This part sits on top of a conveyor's leg and holds the conveyor beam, which must come off again for service.
- Leg: steel tube, 80 mm square, 2.5 mm wall, centred under the beam.
- Beam: aluminium profile 70 mm wide with a flat underside. A T-slot for M8 nuts runs along the middle of that underside.
- Space along the beam is free on one side of the leg, and tools come from below.
- Load: 1,960 N down when a full stack stands over the stand, and 320 N sideways.
- Yearly need: 160, for an indoor hall.

The beam should rest over the leg itself, with its screws beside the leg where a spanner reaches them. That makes a flat plate, 160 × 80 mm, flush with the tube on three sides and reaching 80 mm past it on the fourth.

Two 9 mm holes take M8 screws into the slot, 62 and 102 mm from the leg's axis. The first is 22 mm from the tube's face, which leaves room for a hexagon head and a socket. Two screws also stop the beam from turning on the head. At only 5 kN of clamping each, friction holds 2 × 5,000 × 0.15 = 1,500 N against the 320 N.

The plate is 8 mm S235, laser cut with 5 mm corners, deburred, welded to the leg and powder coated with it.

The part in CadQuery (millimetres):

```python
"""Leg head."""

import cadquery as cq

CLEAR = {3: 3.4, 4: 4.5, 5: 5.5, 6: 6.6, 8: 9, 10: 11, 12: 13.5}
LEG = 80
HEAD_T = 8
HEAD_L = 160
HEAD_HOLES = (62, 102)

result = (
    cq.Workplane("XY")
    .center(HEAD_L / 2 - LEG / 2, 0)
    .rect(HEAD_L, LEG)
    .extrude(HEAD_T)
    .edges("|Z")
    .fillet(5)
    .cut(
        cq.Workplane("XY")
        .pushPoints([(x, 0) for x in HEAD_HOLES])
        .circle(CLEAR[8] / 2)
        .extrude(HEAD_T)
    )
)
```
